- Bottom of an oil-filled can that turns a camera head on a seabed crawler. The oil is kept 0.5 bar above sea pressure.
- Can body: bore 222, outline within a 250 square, eight M6 threads on a 240 circle.
- The vertical shaft at the centre needs a 6005 bearing (25 × 47 × 12) and below it a 25 × 40 × 7 lip seal.
- The shelf underneath has four M8 screws on a 190 circle.
- Four M5 screws hold the motor's pillars, on 160 × 50 (across × along the crawler), centred 10 off the shaft towards the bow.
- An 8 mm pin in the gear above travels at 36 radius and reaches 6 below the base's top face. With the camera facing ahead it stands to the left of the shaft as one looks aft from the bow. It must be stopped at 155 degrees each way from there, against 30 N m.
- Four a year.

The oil carries the depth, so pressure asks little of this piece. Nor does what sits in it ask for the full 52 mm: the seats of seal and bearing take 22, and the blind M8 holes beside them 24 to their points. About 30 would hold them all, and the other 22 is some 3 kg of spare metal. To save it, thin the flange from 40 to 18, and shorten the body screws and the shaft's lower end to suit.

It is turned from 6061 billet in one chucking for seal seat, bearing seat and spigot, which keeps the shaft true to the can. The 221.9 spigot has a groove for a 3 mm O-ring, squeezed by a fifth. Afterwards the mill cuts the outline to a 244 square with its corners taken back by 48.

The stop is a groove in the top face, 10 wide and 7 deep. Its round ends meet the pin at 155 degrees. At 36 radius, 30 N m pushes with 830 N, or 17 MPa on the 8 × 6 mm of pin in the groove. No separate stop is needed.

The eight body screws are sunk 7 mm, so their heads don't foul the shelf.

CAD program (CadQuery, mm):

```python
"""Can base. z counts up from its underside; y points aft, and x to the right as one looks aft from the bow."""

import math
import cadquery as cq

SIDES = (-1, 1)

COARSE = {3: 0.5, 4: 0.7, 5: 0.8, 6: 1, 8: 1.25, 10: 1.5, 12: 1.75, 16: 2, 20: 2.5}  # ISO 261
CLEAR = {3: 3.2, 4: 4.5, 5: 5.5, 6: 6.6, 8: 9, 10: 11, 12: 13.5, 16: 17.5, 20: 22}
RUN_OUT = 3  # pitches drilled beyond a blind thread


def on_circle(diameter, count, first=0):
    turns = [math.radians(first + 360 * k / count) for k in range(count)]
    return [(diameter / 2 * math.cos(a), diameter / 2 * math.sin(a)) for a in turns]


def on_corners(width, height, x=0, y=0):
    return [(x + i * width / 2, y + j * height / 2) for i in SIDES for j in SIDES]


def both_halves(half):
    return [*half, *((-x, y) for x, y in reversed(half))]


CAN_W, CAN_FACET, CAN_EDGE = 244, 48, 4  # a square with its corners cut back, and the radius of its upright edges
CAN_CORNERS = both_halves([(CAN_W / 2 - CAN_FACET, -CAN_W / 2), (CAN_W / 2, CAN_FACET - CAN_W / 2), (CAN_W / 2, CAN_W / 2 - CAN_FACET), (CAN_W / 2 - CAN_FACET, CAN_W / 2)])
CAN_END, CAN_SPIGOT, CAN_BORE = 40, 52, 222
PAN_BEARING, PAN_SEAL, PAN_SEAL_AT = (25, 47, 12, 32), (25, 40, 7), 30  # 6005
LEAD = 1
CAN_SCREWS, CAN_SCREW_SUNK, CAN_MOUNTS, PILLARS = on_circle(240, 8, 22.5), 7, on_circle(190, 4, 45), on_corners(160, 50, y=-10)
PAN_STOP, STOP_R, STOP_PIN, STOP_GROOVE = 155, 36, (8, 22), (10, 7)  # pin: diameter, length; groove: width, depth
STOP_ARC = PAN_STOP - math.degrees((STOP_GROOVE[0] - STOP_PIN[0]) / 2 / STOP_R)


def tap_drill(d):
    return round(d - COARSE[d] + 0.001, 1)


def tapped(d, depth):
    """A blind tapped hole, from its mouth at the origin up along z."""
    core, point = tap_drill(d) / 2, depth + RUN_OUT * COARSE[d]
    tip = point + core / math.tan(math.radians(59))
    return (
        cq.Workplane("XZ")
        .polyline([(0, 0), (d / 2, 0), (d / 2, depth), (core, depth), (core, point), (0, tip)])
        .close()
        .revolve(360, (0, 0, 0), (0, 1, 0))
    )


# flange and spigot
body = cq.Workplane("XY").polyline(CAN_CORNERS).close().extrude(CAN_END).edges("|Z").fillet(CAN_EDGE)
spigot = (
    cq.Workplane("XY", origin=(0, 0, CAN_END))
    .circle((CAN_BORE - 0.1) / 2)
    .extrude(CAN_SPIGOT - CAN_END)
    .faces(">Z")
    .edges()
    .chamfer(LEAD)
)
body = body.union(spigot)

# The groove in the spigot for an O-ring of 3 mm cord, squeezed by a fifth.
cord_groove = cq.Workplane("XY", origin=(0, 0, 44)).circle(CAN_BORE / 2 + 5).circle((CAN_BORE - 4.8) / 2).extrude(4)
body = body.cut(cord_groove)

# shaft, seal and bearing bores, with a lead-in on each edge that stands out
shaft_r, seal_r, bearing_r = 27 / 2, PAN_SEAL[1] / 2, (PAN_BEARING[1] + 0.03) / 2
bores = (
    cq.Workplane("XZ")
    .polyline([
        (0, 0),
        (shaft_r + LEAD, 0),
        (shaft_r, LEAD),
        (shaft_r, PAN_SEAL_AT - LEAD),
        (shaft_r + LEAD, PAN_SEAL_AT),
        (seal_r, PAN_SEAL_AT),
        (seal_r, CAN_END - LEAD),
        (seal_r + LEAD, CAN_END),
        (bearing_r, CAN_END),
        (bearing_r, CAN_SPIGOT - LEAD),
        (bearing_r + LEAD, CAN_SPIGOT),
        (0, CAN_SPIGOT),
    ])
    .close()
    .revolve(360, (0, 0, 0), (0, 1, 0))
)
body = body.cut(bores)

# stop groove, an arc with round ends about the -x side
a = math.radians(180 - STOP_ARC)
c, s = math.cos(a), math.sin(a)
half = STOP_GROOVE[0] / 2
outer, inner = STOP_R + half, STOP_R - half
stop_groove = (
    cq.Workplane("XY", origin=(0, 0, CAN_SPIGOT))
    .moveTo(outer * c, outer * s)
    .threePointArc((-outer, 0), (outer * c, -outer * s))
    .threePointArc((STOP_R * c + half * s, -STOP_R * s + half * c), (inner * c, -inner * s))
    .threePointArc((-inner, 0), (inner * c, inner * s))
    .threePointArc((STOP_R * c + half * s, STOP_R * s - half * c), (outer * c, outer * s))
    .close()
    .extrude(-STOP_GROOVE[1])
)
body = body.cut(stop_groove)

# screw holes, sunk from the underside
body = body.cut(cq.Workplane("XY").pushPoints(CAN_SCREWS).circle(11 / 2).extrude(CAN_SCREW_SUNK))
body = body.cut(cq.Workplane("XY").pushPoints(CAN_SCREWS).circle(CLEAR[6] / 2).extrude(CAN_END))

# tapped holes for the mounts below and the pillars above
mount_hole = tapped(8, 18)
for x, y in CAN_MOUNTS:
    body = body.cut(mount_hole.translate((x, y, 0)))
pillar_hole = tapped(5, 13).rotate((0, 0, 0), (1, 0, 0), 180)
for x, y in PILLARS:
    body = body.cut(pillar_hole.translate((x, y, CAN_SPIGOT)))

result = body
```
